Bolted into one side of a robot's upper arm, this hub holds two bearings on the shoulder axis: one lets the arm turn on the body, the other carries the crank that works the elbow. Measured outward from the arm's mid-plane, the crank's crossed roller bearing (40 × 65 × 10 mm) lies from 21 to 31 mm, a 47 mm shaft collar turns from there to 39.7, and the arm's ball bearing (60 × 78 × 10 mm) lies from 42 to 52. The arm offers an 84 mm bore, a 106 mm recess from 47 to its side face at 52, and six M4 threads on a 94 mm circle; a fixed wall stands about 3 mm beyond that face. The elbow link pulls the crank with up to 2.9 kN, 3 mm from the mid-plane. Yearly need: 1,000.

The link pulls 23 mm to one side of the crank bearing's centre, so the hub must resist 2.9 kN × 23 mm = 67 N m of tilt as well as the pull. The crossed roller bearing takes that alone, provided its outer ring is clamped. Its 65 mm seat is 9.8 mm deep, so the ring stands 0.2 mm proud for a clamp ring to squeeze. Eight M3 threads for that ring fit in the 8.5 mm wall around the seat.

The hub is turned from 6061-T6 tube, which saves boring out the middle. A 58 mm bore behind the seat forms its shoulder and clears the 47 mm collar. The ball bearing sits in the opposite end. The 5 mm flange fills the arm's recess, and its six M4 screws are countersunk, because the wall outside is only about 3 mm away and a cap head is 4 mm high.

The part in FreeCAD (millimetres):

```python
"""Crank hub."""

import math

import FreeCAD as App
import Part
from FreeCAD import Vector

EDGE = 0.5
FIT = 0.02
SNUG = 0.02
NIP = 0.2
THREAD = {3: 0.5}
UP = Vector(0, 0, 1)


def polar(r, angle):
    return r * math.cos(math.radians(angle)), r * math.sin(math.radians(angle))


def circle(pcd, count, first=0):
    return [polar(pcd / 2, first + 360 * k / count) for k in range(count)]


B6812_OD, B6812_W = 78, 10
CRANK_BEARING_OD, CRANK_BEARING_W = 65, 10
ARM_Y = 52
HUB_D, HUB_FLANGE, HUB_Y, HUB_BOLTS = 84, 106, 47, circle(94, 6, 30)
HUB_HOLE_D, HUB_HOLE_HEAD = 4.5, 9
ARM_BEARING_Y = ARM_Y - B6812_W
CRANK_BEARING_Y = 21
CRANK_HUB_D = 82
CRANK_HUB_BORE = 58
CRANK_CLAMP_SCREWS = circle(73, 8)
CRANK_CLAMP_D, CRANK_CLAMP_DEPTH = 3, 8
CRANK_SEAT_Y = CRANK_BEARING_Y + CRANK_BEARING_W
CRANK_HUB_START = CRANK_BEARING_Y + NIP
CRANK_HUB_OUTSIDE = ((CRANK_HUB_D, 35), (HUB_D - FIT, HUB_Y), (HUB_FLANGE - 1.2, ARM_Y))
CRANK_HUB_INSIDE = ((CRANK_BEARING_OD, CRANK_SEAT_Y), (CRANK_HUB_BORE, 39), (73, ARM_BEARING_Y), (B6812_OD - SNUG, ARM_Y))


def contour(start, steps, way):
    """(r, z) corners of a stepped outside (way 1) or inside (way -1), with each open edge chamfered."""
    points, z0 = [], start
    for k, (d, z1) in enumerate(steps):
        rises = [way * (d - steps[j][0]) / 2 if 0 <= j < len(steps) else d / 4 for j in (k - 1, k + 1)]
        a, b = [round(min(EDGE, rise / 3, (z1 - z0) / 3), 1) if rise > 0 else 0 for rise in rises]
        points += [(d / 2 - way * a, z0), (d / 2, z0 + a)] if a else [(d / 2, z0)]
        points += [(d / 2, z1 - b), (d / 2 - way * b, z1)] if b else [(d / 2, z1)]
        z0 = z1
    return points


def turn(start, outside, inside):
    """Makes a turned body."""
    corners = contour(start, outside, 1) + contour(start, inside, -1)[::-1]
    points = [Vector(r, 0, z) for r, z in corners]
    half = Part.Face(Part.makePolygon(points + points[:1]))
    return half.revolve(Vector(0, 0, 0), UP, 360)


cuts = []

# countersunk bolt holes through the flange
for x, y in HUB_BOLTS:
    depth = ARM_Y - HUB_Y + 0.2
    cuts.append(Part.makeCylinder(HUB_HOLE_D / 2, depth, Vector(x, y, HUB_Y), UP))
    small, large = HUB_HOLE_D / 4, HUB_HOLE_HEAD / 2 + 0.2
    sink = large - small
    cuts.append(Part.makeCone(small, large, sink, Vector(x, y, ARM_Y + 0.2 - sink), UP))

# blind tapped holes from below
for x, y in CRANK_CLAMP_SCREWS:
    base = Vector(x, y, CRANK_HUB_START - 0.2)
    pitch = THREAD[CRANK_CLAMP_D]
    depth = CRANK_CLAMP_DEPTH + 0.2
    cuts.append(Part.makeCylinder(CRANK_CLAMP_D / 2, depth, base, UP))
    cuts.append(Part.makeCylinder((CRANK_CLAMP_D - pitch) / 2, depth + 2 * pitch, base, UP))

result = turn(CRANK_HUB_START, CRANK_HUB_OUTSIDE, CRANK_HUB_INSIDE)
for tool in cuts:
    result = result.cut(tool)
result = result.removeSplitter()
Part.show(result)
```
